The body is the front case of a card-operated swing handle lock for server cabinets. Origin: spindle axis at the door's face; X across, Y up, Z outwards.

- Stands on the door (Z 0), at most 50 mm wide, from Y −160 to 150.
- Carries a turning spindle: 16 mm journal, 24 mm flange with its underside at Z 12.5. The flange pulls rearwards with 1,557 N, off centre.
- Takes in a lever 25.4 mm wide reaching Y −129.6, its back at Z 24.5, and stops it turning when closed.
- The lever's boss, 17.7 mm wide, swings through between Y −85 and −116; a 6.8 mm tongue at its lower end reaches −116.5.
- A catch slides behind, its front at Z 8.5.
- A card reader, 28 × 60 mm, centred at Y 77, needs an opening; a separate cover closes it.
- Rear closure: 2.9 mm tapping screws at (±16.6, −26) and (±12, −134.6).
- Indoors; 20,000 a year.

The case has to be light, stiff and free of metal near the reader, so I mould it in PA6-GF30 with 2.2 mm walls. The lever lies in a pocket 28.4 mm wide at its mouth, whose side walls stop it turning.

The pocket's floor is at Z 11, and its wall leaves 0.3 mm in front of the catch. Under the spindle's flange, which pulls with 1,557 N, the floor becomes a collar 4 mm thick and 30.4 mm across, tied to the side walls by ribs. The bore is 16.2 mm near the flange and opens to 16.65 mm at the back, which gives the core its draft.

The opening for the boss is 22.8 mm wide, with a notch down to Y −120. Its bevelled rim centres a lever that comes in slightly turned. A window 30 mm wide opens the front for the reader, and a second one, past an 8 mm bridge, opens the top end. Bosses with 2.4 mm pilot holes take the rear screws.

The model, in CadQuery:

```python
"""Body."""

from math import cos, radians, tan
import cadquery as cq

DRAFT, WALL, RIB = 1, 2.2, 1.6
LENGTH, WIDTH, HEIGHT, SHOULDER = 274.64, 44.45, 28.45, 25.2
FOOT, FOOT_R, FOOT_SLOPE, SIDE_DRAFT = -146, 8, 20, 1.5
TOP, TOP_R, TOP_DRAFT = FOOT + LENGTH, 11, 3
BEND_Z = HEIGHT - TOP_R
BEND_Y = TOP - BEND_Z * tan(radians(TOP_DRAFT)) - TOP_R / cos(radians(TOP_DRAFT))
PANEL_HALF = 19.3
PANEL_R = 6.5
PANEL_SLOPE = 33
PANEL_LOW = -135.5
PANEL_HIGH = 29.6
POCKET_R, POCKET_END, POCKET_DRAFT, LEDGE = 14.2, -130.2, 2.5, -127
FLOOR, SEAT, RAMP = 11, 12.5, (-40, -14)
OVAL_R, OVAL_Y, OVAL_SPAN, OVAL_TOP, NOTCH_HALF, NOTCH_END = 11.4, -100.4, 12, -84.5, 5.7, -120
OVAL_BEVEL, NOTCH_BEVEL, LEAD_ANGLE = 1, 0.5, 30  # lead-ins, which centre the lever as it is pushed home
WINDOW_HALF = 15
WINDOW_LOW = 37
BRIDGE = (99, 107)
COLLAR_R, COLLAR_Z, COLLAR_RIBS = 15.2, 8.5, (-3.5, 3.5)  # under the spindle's flange, for the pull on the door
PLATE = 2
TUB_BACK = (-13.3, -11.2)
COVER_SCREWS = [(x, y) for y in (43, 113) for x in (-10.5, 10.5)]
SIDE_SCREWS, FOOT_SCREWS = [(-16.6, -26), (16.6, -26)], [(-12, -134.6), (12, -134.6)]
BOSS_D = 6.4
PILOT_D = 2.4
BOARD_Z = 4.4
BOARD_T = 1.6
BOARD_TOP = BOARD_Z + BOARD_T
CROWN = 32.5
LEVER_BACK = 24.5
JOURNAL_D = 16
MOTOR = (12, 10, 24)
MOTOR_Z = -3
CRADLE_Y = (-46, -60)


def outline(half, low, high, r_low, r_high=0):
    """A rectangle on the centre line, with one corner radius below and another above."""
    s = cq.Sketch().push([(0, (low + high) / 2)]).rect(2 * half, high - low)
    s = s.reset().vertices("<Y").fillet(r_low)
    if r_high:
        s = s.reset().vertices(">Y").fillet(r_high)
    return s.reset()


def rectangles(places, width, length):
    return cq.Sketch().push(places).rect(width, length).reset()


def circles(places, d):
    s = cq.Sketch()
    for x, y in places:
        s = s.face(cq.Wire.makeCircle(d / 2, cq.Vector(x, y, 0), cq.Vector(0, 0, 1)))
    return s


def stadium(y, span, r):
    return cq.Sketch().push([(0, y)]).slot(span, 2 * r, angle=90).reset()


def pair(x, y):
    return [(-x, y), (x, y)]


def drafted(sketch, z0, z1, draft=DRAFT):
    """Extrudes a sketch from z0 to z1; it narrows on the way."""
    if z1 > z0:
        return cq.Workplane("XY", origin=(0, 0, z0)).placeSketch(sketch).extrude(z1 - z0, taper=draft)
    solids = []
    for face in sketch:
        start = face.outerWire()
        end = start.offset2D(-(z0 - z1) * tan(radians(draft)), "intersection")[0]
        sections = [start.moved(cq.Location((0, 0, z0))), end.moved(cq.Location((0, 0, z1)))]
        solids.append(cq.Solid.makeLoft(sections, True))
    return cq.Workplane(obj=cq.Compound.makeCompound(solids))


def shoulder(inset=0):
    """All that lies under the shoulder, which curves over the top."""
    r, lean = TOP_R - HEIGHT + SHOULDER - inset, radians(TOP_DRAFT)
    end, z = BEND_Y + BEND_Z * tan(lean) + r / cos(lean), SHOULDER - inset
    return (
        cq.Workplane("YZ")
        .polyline([(FOOT - 30, 0), (end, 0), (end - z * tan(lean), z), (FOOT - 30, z)])
        .close()
        .extrude(WIDTH, both=True)
        .edges("|X").edges(">Z").edges(">Y")
        .fillet(r)
    )


def hull(inset=0):
    """The body's outside, or with an inset its inside."""
    sections = []
    for z in (0, HEIGHT):
        low = FOOT + z * tan(radians(FOOT_SLOPE)) + inset / cos(radians(FOOT_SLOPE))
        section = outline(WIDTH / 2 - z * tan(radians(SIDE_DRAFT)) - inset, low, TOP, FOOT_R - inset)
        sections.append(section.moved(cq.Location((0, 0, z))))

    def is_rounded(edge):
        c = edge.Center()
        front = c.z > SHOULDER - inset - 0.01 and c.y < 0
        over_top = c.z > 1 and c.y > 0 and abs(c.x) > 1
        return front or over_top

    return (
        cq.Workplane("XY")
        .placeSketch(*sections)
        .loft(ruled=True)
        .intersect(shoulder(inset))
        .edges()
        .filter(is_rounded)
        .fillet(0.8)
    )


def pocket(grow=0):
    """The lever's pocket, with a ledge at its foot and a ramp up to the spindle's seat."""
    half, low, r = POCKET_R + grow, POCKET_END - grow, 1.5 + grow
    plan = (
        cq.Workplane("XY")
        .moveTo(-half, 0)
        .lineTo(-half, low + r)
        .tangentArcPoint((r, -r))
        .lineTo(half - r, low)
        .tangentArcPoint((r, r))
        .lineTo(half, 0)
        .threePointArc((0, half), (-half, 0))
        .close()
    )
    profile = (
        cq.Workplane("YZ")
        .polyline([(FOOT, LEVER_BACK - grow), (LEDGE - grow, LEVER_BACK - grow), (LEDGE + 0.6 - grow, FLOOR - grow), (RAMP[0], FLOOR - grow),
                   (RAMP[1], SEAT - grow), (TOP, SEAT - grow), (TOP, CROWN), (FOOT, CROWN)])
        .close()
        .extrude(WIDTH, both=True)
    )
    return drafted(cq.Sketch().face(plan.val()), HEIGHT, 0, POCKET_DRAFT).intersect(profile)


def body_room():
    return (
        hull(WALL)
        .union(drafted(outline(15.5, POCKET_R + 4, PANEL_HIGH - 2.6, 2, 2), SHOULDER - WALL, HEIGHT - WALL, 20))
        .cut(pocket(WALL))
    )


def panel(low, high):
    """A raised panel with sloping sides and rounded edges."""
    return drafted(outline(PANEL_HALF, low, high, PANEL_R, PANEL_R), SHOULDER, HEIGHT, PANEL_SLOPE).edges(">Z").fillet(1.2)


body = hull().union(panel(PANEL_LOW, PANEL_HIGH)).cut(pocket())
rim = body.faces(">Z").val().innerWires()[0].Edges()
body = body.newObject(rim).fillet(0.5)
body = body.cut(body_room())

# opening for the key core's boss, notched for the catch, with a bevelled rim
opening = (
    drafted(stadium(OVAL_Y, OVAL_SPAN, OVAL_R), FLOOR - WALL, FLOOR, 0)
    .union(drafted(stadium(OVAL_Y, OVAL_SPAN, OVAL_R + OVAL_BEVEL), FLOOR, FLOOR - OVAL_BEVEL / tan(radians(LEAD_ANGLE)), LEAD_ANGLE))
    .intersect(drafted(outline(WIDTH, FOOT, OVAL_TOP, 1), 0, FLOOR, 0))
    .union(drafted(outline(NOTCH_HALF, NOTCH_END, OVAL_Y, 2.5), FLOOR - WALL, FLOOR, 0))
    .union(drafted(outline(NOTCH_HALF + NOTCH_BEVEL, NOTCH_END - NOTCH_BEVEL, OVAL_Y, 2.5 + NOTCH_BEVEL), FLOOR, FLOOR - NOTCH_BEVEL, 45))
)
body = body.cut(opening)

# Windows under the reader cover, spindle bearing, screw bosses and ribs
for low, high in ((WINDOW_LOW, BRIDGE[0]), (BRIDGE[1], TOP + 5)):
    body = body.cut(drafted(outline(WINDOW_HALF + 0.1, low, high, 2, 2), HEIGHT, 0))
body = (
    body
    .union(drafted(circles([(0, 0)], 2 * COLLAR_R), SEAT - WALL / 2, COLLAR_Z))
    .union(drafted(circles([(0, 0)], JOURNAL_D + 4.4), SEAT - WALL, TUB_BACK[1] + PLATE, 0.75))
    .cut(drafted(circles([(0, 0)], JOURNAL_D + 0.65), TUB_BACK[1] + PLATE, SEAT, 0.55))
    .cut(drafted(circles([(0, 0)], JOURNAL_D + 1.1), SEAT, SEAT - 1, 30))  # lead-in for the O-ring
    .union(drafted(rectangles([(0, y) for y in CRADLE_Y], 8, RIB), FLOOR - WALL, MOTOR_Z + MOTOR[1] / 2))
)
bosses = (
    drafted(rectangles([(x * 1.1, y) for x, y in SIDE_SCREWS], 9, BOSS_D), SHOULDER, BOARD_TOP, 0.6)
    .union(drafted(rectangles([(x * 1.75, y) for x, y in COVER_SCREWS], 5, RIB + 0.2), SHOULDER, BOARD_TOP, 0.6))  # the cover's screws draw the board against these
    .union(drafted(rectangles([place for y in COLLAR_RIBS for place in pair(COLLAR_R + 2, y)], 10, RIB), SHOULDER, COLLAR_Z, 0.6))  # they tie the collar to the side walls
    .union(drafted(circles(FOOT_SCREWS, BOSS_D + 0.4), SHOULDER, BOARD_Z, 0.6))
    .union(drafted(rectangles([(x, FOOT + 6) for x, y in FOOT_SCREWS], RIB + 0.4, 10), SHOULDER, BOARD_Z, 0.6))
    .union(drafted(rectangles([(0, FOOT + 10)], RIB + 0.2, 18), SHOULDER, FLOOR - WALL, 0.6))
    .intersect(hull(WALL / 2))
    .cut(pocket(WALL / 2))
)
pilot_holes = drafted(circles(SIDE_SCREWS + FOOT_SCREWS, PILOT_D), BOARD_Z, SHOULDER - 3, 0.5)

result = body.union(bosses).cut(pilot_holes)
```
